Core of a child's prosthetic elbow, 800 a year, light, sweat-proof. Datum: elbow axis Y; Z up the arm; front -X.

- Axle 8 mm, in two plastic bushes: shank 10 x 5, flange 11.6 x 0.8.
- Friction washers 16 x 1.5, with four 2.36 mm edge notches, bear on you at Y -15 and +20 with 510 N. They mustn't turn, and may wear 0.8 in all. Outside the first lie a pressure washer and springs, 16 across, out to Y -21.5; outside the second, the axle's 16 mm flange.
- Forearm faces: Y -24.4 and +23.5. Washer wear and scatter shift you up to 1.1 toward the second.
- Stop sector on the axle: 45 degrees, 8 wide, radius 18; 460 N at both ends of 135 degrees.
- Top: washer at Z 10, ring of 27.1 bore up to 17.2. Disc from 18.2 turns with you by two arc slots, 4.4 wide, radius 11.1, 62 degrees either side of front.
- Springs push up at Z 15.4 on a 16.4 seat, 390 N; their nut, 17.3 over flats, mustn't turn, and its 8 mm shank reaches up to the disc.
- Cap below Z 0: posts 4.6 at (-14, 9.3), (14, -9.3), 2.2 mm tapping screws from above.
- Front passage for two leads.

So many seats in one light piece point to moulding. I take PA6-GF30, in a mould with two side slides, and ream the bush seats in line afterwards.

The 510 N squeezes the body from side to side, and plastic creeps. So two struts cross the hollow at 12.8 mm before and behind the axis, with 45 degree braces from the bush seats. Ribs behind the struts back them up where the stop sector strikes.

Each washer sits in a 16.4 pocket on four pegs. The pegs are only 0.7 high, so the washers can wear by 0.8 before anything touches them. The far boss ends 1.3 short of the forearm's face, to leave room for that shift.

On top, a 26.9 spigot guides the ring. It is hollow from below, with a 2.1 mm roof for the springs and two flats 17.6 apart that hold the nut. Two lugs key the disc, and a crush rib at each end, 0.04 tight, takes out the play. A slot of 3 by 5.6 mm through the roof passes the leads.

The part in CadQuery (millimetres):

```python
"""Elbow body."""

import math
import cadquery as cq

DRAFT, LEAD_IN, EDGE_BREAK = 0.55, 0.3, 0.5
FAR, NEAR = 1, -1
STRIP_Y = 23.5
EAR_NEAR, EAR_GAP = 24.4, 0.4  # the forearm's face on the near side, and its play to the body
AXLE_FLANGE_T = 2
WEAR = 0.8
STACK_SCATTER = 0.3
PRESSURE_Y = 18  # the pressure washer's outer face
AXLE_FLANGE_Y = STRIP_Y - AXLE_FLANGE_T
WASHER_D = 16
PRESSURE_T = 1.5
LINING_T = 1.5
PEGS, PEG_D, PEG_AT, PEG_H, PEG_NOSE = 4, 2.4, 7.6, LINING_T - WEAR, 0.2  # key each friction washer to the body
POCKET_D, POCKET_Y = WASHER_D + 0.4, {FAR: AXLE_FLANGE_Y - LINING_T, NEAR: PRESSURE_Y - PRESSURE_T - LINING_T}
BORE_D = 10
BUSH_L = 5
BUSH_FLANGE_D = 11.6
BUSH_FLANGE_T = 0.8
FLANGE_SEAT_D, FLANGE_SEAT_DEPTH = BUSH_FLANGE_D + 0.2, BUSH_FLANGE_T + 0.1
LEVER_W = 8
DECK_Z = 10
DECK_T = 2.5
BALL_ANGLES = (0, 12, 26, 42, 56, 68, 79, 90)  # from the front to the side
BALL_ROWS = {  # height: radius at each of these angles
    0: (22, 21.7, 21.1, 21.4, 22.4, 22.7, 22.1, 21.8),
    3.3: (21.8, 21.4, 20.7, 21.1, 21.8, 21.9, 21.5, 21.2),
    6.6: (21.5, 21.3, 20.9, 21, 21.2, 21.1, 21, 20.9),
    DECK_Z: (21.5,) * 8}
STRIP_GAP = WEAR + STACK_SCATTER + 0.2  # the far boss moves toward the forearm's face as its friction washer wears
BOSS_R, BOSS_END = 9.7, {FAR: STRIP_Y - STRIP_GAP, NEAR: EAR_NEAR - EAR_GAP}
BLEND_Y, BLEND_R, BLEND_ANGLE, BLEND_RUN = {FAR: 22.1, NEAR: 22.7}, 4, 40, 4  # each boss flares into the ball
ROOM_R, TUBE_R = 18.2, 7.3
CHEEK_Y = {side: y - 2.6 for side, y in POCKET_Y.items()}
TUBE_END = {side: y - FLANGE_SEAT_DEPTH - BUSH_L for side, y in POCKET_Y.items()}
RIB_T, STRUT_X = 2.4, 12.8  # two struts take the clamp force from side to side, and with two ribs behind each the stop lever
BRACE_X, BRACE_Y = 6.4, {FAR: 14.6, NEAR: 11.8}  # a brace at 45 degrees leads from each side of a bush's seat into a strut
CORING_Y, CORING_L, CORING_W, CORING_DEPTH = 16.4, 9.6, 2.4, 3.2  # over the far bush
HAUNCH_W, HAUNCH_ANGLES, HAUNCH_DEPTH = 1.3, (36, 70), 5.2  # two curved slots core out the haunches over the near bush
POSTS, POST_D, POST_PILOT, POST_PLAY, POST_BOSS_D = ((-14, 9.3), (14, -9.3)), 4.6, 1, 0.1, 7.4
CAP_SCREW_Z = 3.2
CAP_SCREW_HEAD_D = 4.2
CAP_SCREW_HOLE_D = 2.4
SPIGOT_D, SPIGOT_TOP, ROOF_Z = 26.9, 17.5, 15.4  # hollow from below, with a roof that the turntable's springs push on
WELL_D, WELL_W, ROOF_HOLE_D, ROOT_R = 22.6, 17.6, 8.4, 0.5  # the two flat sides of its hollow key the spring nut
LUG_R, LUG_W, LUG_ANGLE, LUG_ARC, LUG_CORNER_R, LUG_TOP, LUG_SLOPE = 11.1, 4.2, 62, 52, 1.3, 23.2, 16
CRUSH_D, CRUSH_TOP, CRUSH = 1.4, 20.6, 0.04  # a rib at each end of a lug is this tight in the disc's slot, so that the key has no play
LEAD_WAY_R, LEAD_WAY_ANGLE, LEAD_WAY_W, LEAD_WAY_L = 9.65, 180, 3, 5.6  # passage for the electrode leads of a powered fitting
RING_TOP = 24.2
DISH_FLOOR = 21.5
SLOT_PLAY = 0.1


def polar(r, angle):
    return r * math.cos(math.radians(angle)), r * math.sin(math.radians(angle))


def ball_outline(z):
    """The elbow body's section at a height, from one side round to it again."""
    quarter = list(zip(BALL_ANGLES, BALL_ROWS[z]))
    half = [(-a, r) for a, r in quarter[:0:-1]] + quarter[:-1]
    points = [cq.Vector(*polar(r, a + turn), z) for turn in (0, 180) for a, r in half]
    parameters = [a + turn for turn in (0, 180) for a, _ in half] + [270]
    return cq.Wire.assembleEdges([cq.Edge.makeSpline(points, periodic=True, parameters=parameters)])


def lug_outline(z, inset=0):
    """One of the two arcs that key the clamp disc, across +X."""
    inner, outer, end = LUG_R - LUG_W / 2, LUG_R + LUG_W / 2, LUG_ARC / 2
    inner_r, outer_r = inner + LUG_CORNER_R, outer - LUG_CORNER_R  # to the centres of the corners
    inner_a, outer_a = [end - math.degrees(math.asin(LUG_CORNER_R / r)) for r in (inner_r, outer_r)]
    corners = []
    for r, angle, first, last in (
        (outer_r, outer_a, outer_a, end + 90),
        (inner_r, inner_a, end + 90, inner_a + 180),
        (inner_r, -inner_a, 180 - inner_a, 270 - end),
        (outer_r, -outer_a, 270 - end, 360 - outer_a),
    ):
        x, y = polar(r, angle)
        turns = [polar(LUG_CORNER_R - inset, a) for a in (first, (first + last) / 2, last)]
        corners.append([(x + dx, y + dy) for dx, dy in turns])
    a, b, c, d = corners
    return (
        cq.Workplane("XY", origin=(0, 0, z))
        .moveTo(*a[0])
        .threePointArc(a[1], a[2])
        .lineTo(*b[0])
        .threePointArc(b[1], b[2])
        .threePointArc((inner + inset, 0), c[0])
        .threePointArc(c[1], c[2])
        .lineTo(*d[0])
        .threePointArc(d[1], d[2])
        .threePointArc((outer - inset, 0), a[0])
        .close()
        .val()
    )


def ear_plane(side, y):
    """A plane square to the elbow axis on one side; its X is the body's X and its Z points outward."""
    return cq.Plane((0, side * y, 0), (1, 0, 0), (0, side, 0))


def elbow_room():
    """The hollow under the deck, which leaves standing: the webs of the bushes' seats, the cheeks, two braced struts, the stops' ribs and the bosses of the cap's screws."""
    high = DECK_Z - DECK_T
    room = cq.Workplane(obj=cq.Solid.makeCone(ROOM_R, ROOM_R - 0.3, high))
    standing = [(0, side * (y[side] + 6), 2 * r, 12) for side in (FAR, NEAR) for r, y in ((TUBE_R, TUBE_END), (BOSS_R, CHEEK_Y))]
    standing += [(x, 0, RIB_T - 0.2, 2 * ROOM_R) for x in (STRUT_X, -STRUT_X)]
    standing += [(way * (STRUT_X + 6), side * (LEVER_W - RIB_T) / 2, 12, RIB_T) for way in (1, -1) for side in (FAR, NEAR)]
    grow = 2 * high * math.tan(math.radians(1))
    for x, y, length, width in standing:
        room = room.cut(
            cq.Workplane("XY", origin=(x, y, 0))
            .rect(length, width)
            .workplane(offset=high)
            .rect(length + grow, width + grow)
            .loft()
        )
    run, width = STRUT_X - BRACE_X, RIB_T - 0.4
    for way, side in ((way, side) for way in (1, -1) for side in (FAR, NEAR)):
        brace = (
            cq.Workplane("XY")
            .moveTo(way * (BRACE_X + run / 2), side * (BRACE_Y[side] - run / 2))
            .slot2D(run * math.sqrt(2) + width, width, -45 * way * side)
            .extrude(high, taper=-1)
        )
        room = room.cut(brace)
    for x, y in POSTS:
        room = room.cut(cq.Workplane(obj=cq.Solid.makeCone(POST_BOSS_D / 2, POST_BOSS_D / 2 + 0.15, high, cq.Vector(x, y, 0))))
    return room


def spring_well():
    """The spigot's hollow, from its roof down through the deck."""
    depth = ROOF_Z - DECK_Z + DECK_T
    sections = []
    for z, grow in ((ROOF_Z - depth, depth * math.tan(math.radians(DRAFT))), (ROOF_Z, 0)):
        r, y = WELL_D / 2 + grow, WELL_W / 2 + grow
        x = math.sqrt(r**2 - y**2)
        section = (
            cq.Workplane("XY", origin=(0, 0, z))
            .moveTo(x, -y)
            .threePointArc((r, 0), (x, y))
            .lineTo(-x, y)
            .threePointArc((-r, 0), (-x, -y))
            .close()
        )
        sections.append(section.val())
    return cq.Workplane(obj=cq.Solid.makeLoft(sections)).faces(">Z").edges().fillet(ROOT_R)


def boss_blends(low, high):
    """The flare at the root of both bosses, between two heights."""
    blends = cq.Workplane("XY")
    for side, y in BLEND_Y.items():
        start = BOSS_R - 0.02
        middle, end = [
            (start + BLEND_R * (1 - math.cos(a)), side * (y - BLEND_R * math.sin(a)))
            for a in (math.radians(BLEND_ANGLE / 2), math.radians(BLEND_ANGLE))
        ]
        run_x = end[0] + BLEND_RUN * math.sin(math.radians(BLEND_ANGLE))
        run_y = end[1] - side * BLEND_RUN * math.cos(math.radians(BLEND_ANGLE))
        blend = (
            cq.Workplane("XY")
            .moveTo(start, side * y)
            .threePointArc(middle, end)
            .lineTo(run_x, run_y)
            .lineTo(0, run_y)
            .lineTo(0, side * y)
            .close()
            .revolve(360, (0, 0, 0), (0, 1, 0))
        )
        blends = blends.union(blend)
    return blends.intersect(cq.Workplane("XY", origin=(0, 0, (low + high) / 2)).box(2 * ROOM_R, 2 * EAR_NEAR, high - low))


def haunch_cores():
    r = (POCKET_D - HAUNCH_W) / 2 - 0.1
    first, last = HAUNCH_ANGLES
    middle = (first + last) / 2
    (x0, y0), (x1, y1) = polar(r, first), polar(r, last)
    sections = []
    for depth in (0, HAUNCH_DEPTH):
        w = HAUNCH_W / 2 - depth * math.tan(math.radians(1))
        (dx0, dy0), (dx1, dy1) = polar(w, first - 90), polar(w, last + 90)
        section = (
            cq.Workplane(ear_plane(NEAR, POCKET_Y[NEAR] - depth))
            .moveTo(*polar(r - w, first))
            .threePointArc((x0 + dx0, y0 + dy0), polar(r + w, first))
            .threePointArc(polar(r + w, middle), polar(r + w, last))
            .threePointArc((x1 + dx1, y1 + dy1), polar(r - w, last))
            .threePointArc(polar(r - w, middle), polar(r - w, first))
            .close()
        )
        sections.append(section.val())
    return cq.Workplane(obj=cq.Solid.makeLoft(sections)).mirror("YZ", union=True)


body = cq.Workplane(obj=cq.Solid.makeLoft([ball_outline(z) for z in BALL_ROWS]))
body = body.union(boss_blends(0, DECK_Z)).cut(elbow_room())

# on each side a seat for the bush, and a boss toward the forearm's face
for side, end in BOSS_END.items():
    tube, cheek = TUBE_END[side], CHEEK_Y[side]
    corners = ((0, tube + 0.15), (TUBE_R - 0.1, tube + 0.05), (TUBE_R - 0.1, cheek), (BOSS_R, cheek + 0.2), (BOSS_R, end), (0, end))
    body = body.union(
        cq.Workplane("XY").polyline([(x, side * y) for x, y in corners]).close().revolve(360, (0, 0, 0), (0, 1, 0))
    )

# the deck is cored out over the far bush
body = body.cut(
    cq.Workplane("XY", origin=(0, CORING_Y, DECK_Z))
    .placeSketch(cq.Sketch().rect(CORING_L, CORING_W).vertices().fillet(0.8))
    .extrude(-CORING_DEPTH, taper=2)
)

# the cap's screws go in from the deck, and its posts from below
body = (
    body.cut(
        cq.Workplane("XY", origin=(0, 0, CAP_SCREW_Z))
        .pushPoints(POSTS)
        .circle(CAP_SCREW_HEAD_D / 2 + 0.2)
        .extrude(DECK_Z - CAP_SCREW_Z, taper=-DRAFT)
    )
    .cut(cq.Workplane("XY").pushPoints(POSTS).circle(CAP_SCREW_HOLE_D / 2).extrude(CAP_SCREW_Z))
    .cut(cq.Workplane("XY").pushPoints(POSTS).circle((POST_D + POST_PLAY) / 2).extrude(POST_PILOT))
)

# spigot for the ring, with the well for the turntable's springs
top = SPIGOT_D / 2 - (SPIGOT_TOP - DECK_Z) * math.tan(math.radians(DRAFT))
spigot = (
    cq.Workplane("XZ")
    .polyline([(0, DECK_Z), (SPIGOT_D / 2, DECK_Z), (top, SPIGOT_TOP - EDGE_BREAK), (top - EDGE_BREAK, SPIGOT_TOP), (0, SPIGOT_TOP)])
    .close()
    .revolve(360, (0, 0, 0), (0, 1, 0))
)
body = (
    body.union(spigot)
    .cut(spring_well())
    .cut(cq.Workplane("XY", origin=(0, 0, ROOF_Z)).circle(ROOF_HOLE_D / 2).extrude(SPIGOT_TOP - ROOF_Z))
)

# lugs that key the disc; their tops slope with its dish
lug_h = RING_TOP - SPIGOT_TOP + 1
lug_foot = SPIGOT_TOP - EDGE_BREAK
rise = LUG_R * math.tan(math.radians(LUG_SLOPE))
lug = (
    cq.Workplane(obj=cq.Solid.makeLoft([lug_outline(lug_foot), lug_outline(lug_foot + lug_h, lug_h * math.tan(math.radians(1)))]))
    .cut(cq.Workplane(obj=cq.Solid.makeCone(0, 2 * LUG_R, 2 * rise, cq.Vector(0, 0, LUG_TOP - rise))))
    .edges()
    .filter(lambda e: e.BoundingBox().zmin > DISH_FLOOR)
    .chamfer(LEAD_IN)
)
for side in (1, -1):
    body = body.union(lug.rotate((0, 0, 0), (0, 0, 1), 180 + side * LUG_ANGLE))

# a crush rib with a lead-in at each end of both lugs
rib = (
    cq.Workplane("XZ")
    .polyline([
        (0, SPIGOT_TOP),
        (CRUSH_D / 2, SPIGOT_TOP),
        (CRUSH_D / 2, CRUSH_TOP),
        (CRUSH_D / 2 - LEAD_IN, CRUSH_TOP + 3 * LEAD_IN),
        (0, CRUSH_TOP + 3 * LEAD_IN),
    ])
    .close()
    .revolve(360, (0, 0, 0), (0, 1, 0))
)
for angle, way in ((180 + side * LUG_ANGLE + way * LUG_ARC / 2, way) for side in (1, -1) for way in (1, -1)):
    body = body.union(
        rib.translate((LUG_R, way * (SLOT_PLAY + CRUSH - CRUSH_D / 2), 0)).rotate((0, 0, 0), (0, 0, 1), angle)
    )

# passage for the leads
body = body.cut(
    cq.Workplane("XY", origin=(0, 0, ROOF_Z - ROOT_R))
    .moveTo(*polar(LEAD_WAY_R, LEAD_WAY_ANGLE))
    .slot2D(LEAD_WAY_L, LEAD_WAY_W, LEAD_WAY_ANGLE + 90)
    .extrude(SPIGOT_TOP - ROOF_Z + ROOT_R, taper=-DRAFT)
)

# a pocket for each friction washer, with its pegs and the seat of the bush
for side, y in POCKET_Y.items():
    floor = ear_plane(side, y)
    body = body.cut(cq.Workplane(floor).circle(POCKET_D / 2).extrude(BOSS_END[side] - y))
    for start, high, taper in ((0, PEG_H - PEG_NOSE, 0), (PEG_H - PEG_NOSE, PEG_NOSE, 30)):
        body = body.union(
            cq.Workplane(ear_plane(side, y + start))
            .polarArray(PEG_AT + 0.2, 0, 360, PEGS)
            .slot2D(0.4 + PEG_D, PEG_D)
            .extrude(high, taper=taper)
        )
    body = body.cut(cq.Workplane(floor).circle(FLANGE_SEAT_D / 2).extrude(-FLANGE_SEAT_DEPTH))

body = body.cut(haunch_cores())
body = body.cut(cq.Workplane("XZ").circle(BORE_D / 2).extrude(EAR_NEAR, both=True))

result = body
```
